This clamp locks a 10 mm ground steel rod to a flat face. A gripper uses two, one under the robot flange and one on top of a slotted bar, so we need 4,000 a year. The user eases and locks it with a hex key, and it must hold 1 N m of twist and 14 N of pull along the rod.

Take the rod's axis and the flat face as datums. Two M5 socket screws with 9.2 mm washers hold the clamp down, 16 mm either side of the axis, across the bar. Their threads are in the other part.

Keep clear of two things. On the bar, a 3 mm hex key must go straight down on to screws 16 mm along the bar from the axis and 5 mm off its centre line. Under the flange, 10 mm bolt heads must pass on a 40 mm circle, at 45° to the M5 screws. Height is free up to 20 mm.

A slit bore with one pinch screw locks twist and pull together. An M4 at 2.5 N m pulls with about 3.1 kN. At a friction of 0.15 on both sides of the rod that gives roughly 0.15 × 2 × 3,100 × 0.005 = 4.7 N m, well above the 1 N m asked.

The body is 20 mm across, with 5 mm of wall round the bore, and 10 mm high. The pinch screw crosses 9 mm from the rod's axis in a boss that ends at 14 mm, so the hex key at 16 mm just passes. The foot is 4 mm thick and narrows from the body to 7 mm at its ends, which leaves the flange bolts free.

I mill it from 6061 flat bar, since the outline, seat and holes need no tooling of their own. The bore is reamed while the ring is still closed. The 1.2 mm slit is sawn last, because an open ring would spring under the reamer.

The model, in FreeCAD:

```python
"""Rod clamp."""

import math
import FreeCAD as App
import Part
from FreeCAD import Vector

CLEAR = {3: 3.4, 4: 4.5, 5: 5.5, 6: 6.6}
EDGE = 0.3  # broken edges and lead-ins
ROD_D = 10
CLAMP_D, CLAMP_H, FOOT_T, FOOT_L, FOOT_END, FOOT_PITCH = 20, 10, 4, 43, 7, 32
BOSS_W, PINCH_X, SLIT = 16, 9, 1.2
BOSS_ROOT_R = 3.2  # the cutter's corner between boss and body
PINCH_SEAT, PINCH_BORE = 5, 7.5


def polar(radius, degrees):
    return radius * math.cos(math.radians(degrees)), radius * math.sin(math.radians(degrees))


def clamp_outline(foot):
    """The round body and the pinch boss, with or without the two-eared foot."""
    r = CLAMP_D / 2
    boss_end = PINCH_X + CLAMP_H / 2 + 1  # spare length, trimmed when the boss is rounded
    root_y = BOSS_W / 2 + BOSS_ROOT_R
    if foot:  # its flanks are tangent to the body
        end = Vector(FOOT_END / 2, FOOT_L / 2, 0)
        angle = math.degrees(math.atan2(end.y, end.x) - math.acos(r / end.Length))
        x, y = polar(1, angle)
        root_x = (r + BOSS_ROOT_R - root_y * y) / x
    else:
        angle = math.degrees(math.asin(root_y / (r + BOSS_ROOT_R)))
        root_x = polar(r + BOSS_ROOT_R, angle)[0]

    # the +y half, from the boss round to the back of the body
    root = Vector(root_x, root_y, 0)
    corner = Vector(boss_end, BOSS_W / 2, 0)
    boss_touch = Vector(root_x, BOSS_W / 2, 0)
    root_mid = root + Vector(*polar(BOSS_ROOT_R, 225 + angle / 2), 0)
    body_touch = root - Vector(*polar(BOSS_ROOT_R, angle), 0)
    points = [body_touch]
    if foot:
        x, y = polar(r, angle)
        points += [end, Vector(-end.x, end.y, 0), Vector(-x, y, 0)]
    half = [
        Part.LineSegment(corner, boss_touch).toShape(),
        Part.Arc(boss_touch, root_mid, body_touch).toShape(),
    ]
    half += [Part.LineSegment(a, b).toShape() for a, b in zip(points, points[1:])]

    other_half = [e.mirror(Vector(0, 0, 0), Vector(0, 1, 0)) for e in reversed(half)]
    back = points[-1]
    back_arc = Part.Arc(back, Vector(-r, 0, 0), Vector(back.x, -back.y, 0)).toShape()
    front = Part.LineSegment(Vector(corner.x, -corner.y, 0), corner).toShape()
    return Part.Face(Part.Wire(half + [back_arc] + other_half + [front]))


clamp = clamp_outline(foot=True).extrude(Vector(0, 0, FOOT_T))
clamp = clamp.fuse(clamp_outline(foot=False).extrude(Vector(0, 0, CLAMP_H))).removeSplitter()

# the boss is rounded about the pinch screw
y = -FOOT_L / 2
low, high = Vector(PINCH_X, y, 0), Vector(PINCH_X, y, CLAMP_H)
lines = Part.makePolygon([low, low + Vector(CLAMP_H, 0, 0), high + Vector(CLAMP_H, 0, 0), high])
arc = Part.Arc(high, Vector(PINCH_X + CLAMP_H / 2, y, CLAMP_H / 2), low).toShape()
rounding = Part.Face(Part.Wire(lines.Edges + [arc])).extrude(Vector(0, FOOT_L, 0))
clamp = clamp.cut(rounding).removeSplitter()

clamp = clamp.cut(Part.makeCylinder(ROD_D / 2, CLAMP_H)).removeSplitter()
rims = [e for e in clamp.Edges if isinstance(e.Curve, Part.Circle) and e.isClosed()]
clamp = clamp.makeChamfer(EDGE, rims)

for y in (-FOOT_PITCH / 2, FOOT_PITCH / 2):
    clamp = clamp.cut(Part.makeCylinder(CLEAR[5] / 2, CLAMP_H, Vector(0, y, 0)))

for start, d in ((-FOOT_L / 2, 4), (0, CLEAR[4]), (PINCH_SEAT, PINCH_BORE)):  # M4 beyond the slit
    clamp = clamp.cut(Part.makeCylinder(d / 2, FOOT_L, Vector(PINCH_X, -start, CLAMP_H / 2), Vector(0, -1, 0)))

clamp = clamp.cut(Part.makeBox(CLAMP_D, SLIT, CLAMP_H, Vector(0, -SLIT / 2, 0)))

result = clamp.removeSplitter()
Part.show(result)
```
